Closes the outer end of a greased wheel drive and holds its shaft seal.
- Datum: the outer end face of the wheel bearing's fixed ring, 120 mm outside diameter. The ring's outside is free for 12 mm behind that face.
- Seal: 80 × 90 × 5, running on an 80 mm hub concentric with the bearing.
- Eight M5 countersunk screws on a 105 mm circle pass through this part, the bearing ring and the gear case. They clamp the whole stack.
- The wheel's web turns 8 mm beyond the datum, and its rim has a bore of 136 mm.
- Floor dirt and damp outside, grease inside.
- Yearly need: 200.

There are 8 mm between bearing and turning web. A 6 mm disc leaves 2 mm of running clearance and still holds the whole width of a 5 mm seal in its 90 mm bore.

The seal's lip must run true to the hub, so the cap centres on the bearing itself. A skirt 3 mm long fits over the 120 mm ring with 0.04 mm of play. Skirt and seal seat are turned in one chucking. The outside is 126 mm, 5 mm clear of the rim all round.

Eight countersinks let the M5 heads lie flush, because a raised head would use up the gap to the web. The disc spreads their clamping force over the bearing ring.

6061 tube wastes little metal in the middle, and anodising protects it from the damp.

The model, in FreeCAD:

```python
"""Seal cap. The datum, the outer end face of the bearing's fixed ring, lies at z = 98, and z runs outwards to the wheel's web."""

import math
import FreeCAD as App
import Part
from FreeCAD import Vector

CLEAR = {3: 3.4, 4: 4.5, 5: 5.5, 6: 6.6, 8: 9, 10: 11}  # ISO 273 medium
SINK = {4: 9, 5: 11.2, 6: 13.4, 8: 17.9}  # ISO 10642 heads


def polar(r, degrees):
    return r * math.cos(math.radians(degrees)), r * math.sin(math.radians(degrees))


def circle_of(count, r, start=0):
    return [polar(r, start + k * 360 / count) for k in range(count)]


DRIVE_R = 63
OUTPUT_Z = 83
OUTPUT_OD, OUTPUT_WIDTH, OUTPUT_OUTER = 120, 15, 52.5  # bolted crossed roller bearing
CAP_Z = OUTPUT_Z + OUTPUT_WIDTH
CAP_T = 6
SEAL_OD = 90
CASE_SCREWS = circle_of(8, OUTPUT_OUTER)


def chamfered(profile):
    """The corners of a turned section, each (r, z) or (r, z, chamfer)."""
    points = []
    for k, (r, z, *c) in enumerate(profile):
        corner = Vector(r, 0, z)
        if c:
            for end in (profile[k - 1], profile[(k + 1) % len(profile)]):
                along = Vector(end[0], 0, end[1]) - corner
                points.append(corner + along * (c[0] / along.Length))
        else:
            points.append(corner)
    return points


def half_section(profile):
    points = chamfered(profile)
    return Part.Face(Part.makePolygon(points + points[:1]))


SEAT_R = OUTPUT_OD / 2
SEAL_CAP = [(SEAL_OD / 2, CAP_Z, 0.5), (SEAT_R + 0.02, CAP_Z), (SEAT_R + 0.02, CAP_Z - 3, 0.5), (DRIVE_R, CAP_Z - 3, 0.3),
            (DRIVE_R, CAP_Z + CAP_T, 1), (SEAL_OD / 2, CAP_Z + CAP_T, 0.5)]

cap = half_section(SEAL_CAP).revolve(Vector(0, 0, 0), Vector(0, 0, 1), 360)

d, sink = CLEAR[5], SINK[5]
sink_depth = (sink - d) / 2
for x, y in CASE_SCREWS:
    cap = cap.cut(Part.makeCylinder(d / 2, CAP_T, Vector(x, y, CAP_Z)))
    cap = cap.cut(Part.makeCone(d / 2, sink / 2, sink_depth, Vector(x, y, CAP_Z + CAP_T - sink_depth)))

result = cap.removeSplitter()
Part.show(result)
```
